Screws and clippings fall on a linear stage from the work above it. A fixed roof, clamped only at its two ends, must keep them off the guides and magnets while the carriage runs underneath.

Datum: the stage's middle, x across, y along.
- Clamps grip from y = ±527 outward and have room to y = ±553. Their M3 screws pass at x = 0 and ±40.5 on y = ±543, and at x = ±20.25 and ±60.75 on y = ±531.5.
- The clamps pull the roof taut with 500 N.
- The carriage passes 10 mm below. Sag at room temperature must stay under 3 mm.
- The carriage's wings pass at x = ±72.5. A soft bead on each long edge adds 1.5 mm of width and weighs 0.4 N/m.
- The base's side walls, 132 mm apart inside, mark the width to be covered, beads included.
- Wiped with isopropanol; must not rust. 400 a year.

With no support over 1,054 mm, weight and tension set the sag. I use 0.61 mm stainless sheet, 130 mm wide. It weighs 6.2 N/m, or 7.0 N/m with both beads, so the sag is 7.0 × 1.054² / (8 × 500) = 1.9 mm. In 1.5 mm sheet the same sum gives 4.4 mm, but it leaves out the sheet's stiffness (EI = 7.1 N·m²). Ends clamped flat cut the sag by the factor 1 − tanh(u)/u, where u = (1.054 / 4) × √(500 / 7.1) = 2.2, to about 2.5 mm. That would pass too, but the thin sheet sags less, about 1.7 mm by the same reckoning, and weighs 0.7 kg instead of 1.7 kg. The tension is only 500 / (130 × 0.61) = 6.3 MPa.

With the beads the roof is 133 mm wide. That covers the 132 mm opening and stays 6 mm from each wing.

The piece is a flat strip 1,102 mm long, laser-cut with fourteen 3.4 mm holes for the M3 clamp screws. Its ends at y = ±551 stay inside the clamps' room. Stainless 304 needs no paint that could flake onto the work, and passivation cleans the cut edges. Friction between the clamp faces is meant to carry the pull, so the holes need no close fit.

The part in build123d (millimetres):

```python
"""Cover band."""

from build123d import *

LENGTH = 1150
CLEAR = {3: 3.4, 4: 4.5, 5: 5.5, 6: 6.6, 8: 9}
UP = (0, 0, 0)
LOW, TOP = (Align.CENTER, Align.CENTER, Align.MIN), (Align.CENTER, Align.CENTER, Align.MAX)
GRIP_PITCH = 40.5
GRIP_HOLES = [(GRIP_PITCH * (i - 1), 32) for i in range(3)] + [(GRIP_PITCH * (1.5 - i), 43.5) for i in range(4)]
BAND_W, BAND_T, BAND_L = 130, 0.61, LENGTH - 48  # drawn flat; pulled with 500 N it sags 2 of the 10 that it has


def drill(places, way, d, depth):
    with Locations(*[Location(p, way) for p in places]):
        Cylinder(d / 2, depth, align=TOP, mode=Mode.SUBTRACT)


with BuildPart() as band:
    Box(BAND_W, BAND_L, BAND_T, align=LOW)
    drill([(x, s * (LENGTH / 2 - y), BAND_T) for x, y in GRIP_HOLES for s in (-1, 1)], UP, CLEAR[3], BAND_T)

result = band.part
```
